The coupling collar of a trailer mover needs a foot that slides into a channel on the hull's deck, 132 mm wide and 7 mm high under its lips. The deck has M6 threads at x ±60.5, 40 mm apart along the channel, and bushes of 6.2 mm bore and 9 mm outside drop through the lips to press on the foot with about 5 kN each. The steel collar is 70 mm across with a spigot 50 mm across and 3 mm long. Through it come 2.95 kN down, 2.95 kN along the channel and at worst a moment of 230 N·m at the deck; 1,500 a year, outdoors.

The collar is steel and must become one piece with its foot, so I laser-cut the foot from S235 and weld them together. Black powder coat goes on afterwards.

At 6 mm thick and 130 mm wide, it slides in the channel with 1 mm of height and 2 mm of width to spare. It is 100 mm long, enough for three screws a side. Six bushes press with 30 kN, and at a friction of 0.2 this holds 6 kN against the 2.95 kN pull.

The moment tries to lift one end row: 230 / 0.09 / 2 = 1.3 kN a screw, below the 5 kN of clamp. The holes are 6.4 mm, so the bush keeps a full ring of contact and 1.3 mm of metal remains at the edge. A 50.4 mm centre hole locates the collar's spigot for welding.

The part in FreeCAD (millimetres):

```python
"""Post base."""

import FreeCAD as App
import Part
from FreeCAD import Vector

SIDES = (1, -1)  # right, left
RAIL_SCREW_X = 60.5
RAIL_SCREW_PITCH = 40
BASE_SCREWS = 3
BASE_L, BASE_W, BASE_T, BASE_HOLE = 100, 130, 6, 6.4
BASE_SPIGOT = 50


def row(count, pitch, middle=0):
    return [middle + (k - (count - 1) / 2) * pitch for k in range(count)]


BASE_SCREW_AT = [(s * RAIL_SCREW_X, y) for s in SIDES for y in row(BASE_SCREWS, RAIL_SCREW_PITCH)]


def make_post_base():
    """It slides under the hull's lips. Three of the five screws on each side clamp it to the deck through their bushes: 30 kN, or 6 kN of friction."""
    base = Part.makeBox(BASE_W, BASE_L, BASE_T, Vector(-BASE_W / 2, -BASE_L / 2, 0))
    corners = [e for e in base.Edges if abs(e.CenterOfMass.z - BASE_T / 2) < 0.001]
    base = base.makeFillet(2, corners)
    holes = [Part.makeCylinder(BASE_SPIGOT / 2 + 0.2, BASE_T + 2, Vector(0, 0, -1))]
    for x, y in BASE_SCREW_AT:
        holes.append(Part.makeCylinder(BASE_HOLE / 2, BASE_T + 2, Vector(x, y, -1)))
    return base.cut(holes)


result = make_post_base()
Part.show(result)
```
